We need the swinging arm that ties a track unit to the hull of a 240 kg field robot. Four arms hold each track, in parallel pairs, and one design must serve both the upper and the lower place.

Take the hull-side pin as datum. The track-side pin is parallel to it, 167 mm outward. Both are 12 mm pins in brackets with 110 mm between their legs and a back wall 30 mm behind the pin. The arm swings 5° each way.

In the upper place a coil-over damper, 56 mm across, passes down through the arm. It leans 28° outward and crosses 79 mm from the datum, 25 mm below the pins. In the lower place the damper's eye, 26 mm across and 22 mm wide, sits on the track-side pin inside the arm.

Turning on the spot gives up to 1.2 kN along the arm and 300 N along the pins. Expect mud and no greasing. Stay within 35 mm below the pins. We need 16 a year.

One shape has to let a damper through in one place and hold its eye in the other, so I use an open channel with the pins through its legs. It is laser cut from 5 mm S355 and bent, which needs no tooling for 16 a year.

The channel is 107 mm wide. With a 1 mm bush flange on each side, that leaves 0.5 mm a side in the 110 mm bracket. The web lies 28 mm below the pins and joins the legs against the sideways load. Its 80 × 62 mm opening sits 79 mm from the hull pin and clears the 56 mm damper by 3 mm on each side.

The 14 mm seats take dry flanged bushes, so nothing needs grease. They are reamed in line after bending, because a bend would put separately cut holes out of line. At an eye each leg carries 600 N on 30 × 5 mm, only 4 MPa. The upper corners are rounded about the pins, and the ends reach 16 mm past them, well short of the bracket's back.

The part in FreeCAD (millimetres):

```python
"""Wishbone. A channel with an opening for the damper."""

import FreeCAD as App
import Part
from FreeCAD import Vector

TRACK_X = 460
FRAME_GAP = 76
FRAME_T = 5
FRAME_X = FRAME_GAP / 2 + FRAME_T
PIN_X = 215
BRACKET_T = 5
BRACKET_R = 6
BRACKET_REACH = 35
WISHBONE = TRACK_X - FRAME_X - BRACKET_REACH - PIN_X
WISHBONE_W = 107
WISHBONE_EYE = 16
WISHBONE_DEEP = 28
WISHBONE_OPENING, WISHBONE_OPENING_X = (80, 62, 26), 79
BUSH = (14, 6, 20, 1)  # across, long, flange, flange's thickness

FRONT = Vector(0, -1, 0)


def drills(places, d, deep=8):
    """The room of a hole through each place, to be subtracted."""
    return [Part.makeCylinder(d / 2, 2 * deep, place - FRONT * deep, FRONT) for place in places]


half, eye, deep = WISHBONE_W / 2, WISHBONE_EYE, WISHBONE_DEEP


def trough(side, bottom, radius):
    """A block as long as the arm, with its two long bottom edges rounded."""
    block = Part.makeBox(WISHBONE + 2 * eye, 2 * side, eye - bottom, Vector(-eye, -side, bottom))
    bends = [e for e in block.Edges
             if e.CenterOfMass.z < bottom + 0.01 and abs(e.CenterOfMass.y) > side - 0.01]
    return block.makeFillet(radius, bends)


arm = trough(half, -deep, BRACKET_R + BRACKET_T).cut(
    trough(half - BRACKET_T, -deep + BRACKET_T, BRACKET_R))

# the short top edges, across the ends of both flanges
ends = [e for e in arm.Edges
        if e.CenterOfMass.z > eye - 0.01 and e.Length < BRACKET_T + 0.01]
arm = arm.makeFillet(eye, ends)

arm = arm.cut(drills([Vector(x, 0, 0) for x in (0, WISHBONE)], BUSH[0], WISHBONE_W))

long, wide, corner = WISHBONE_OPENING
opening = Part.makeBox(long, wide, BRACKET_T, Vector(WISHBONE_OPENING_X - long / 2, -wide / 2, -deep))
uprights = [e for e in opening.Edges if abs(e.CenterOfMass.z - (-deep + BRACKET_T / 2)) < 0.01]
arm = arm.cut(opening.makeFillet(corner, uprights))

result = arm.removeSplitter()
Part.show(result)
```
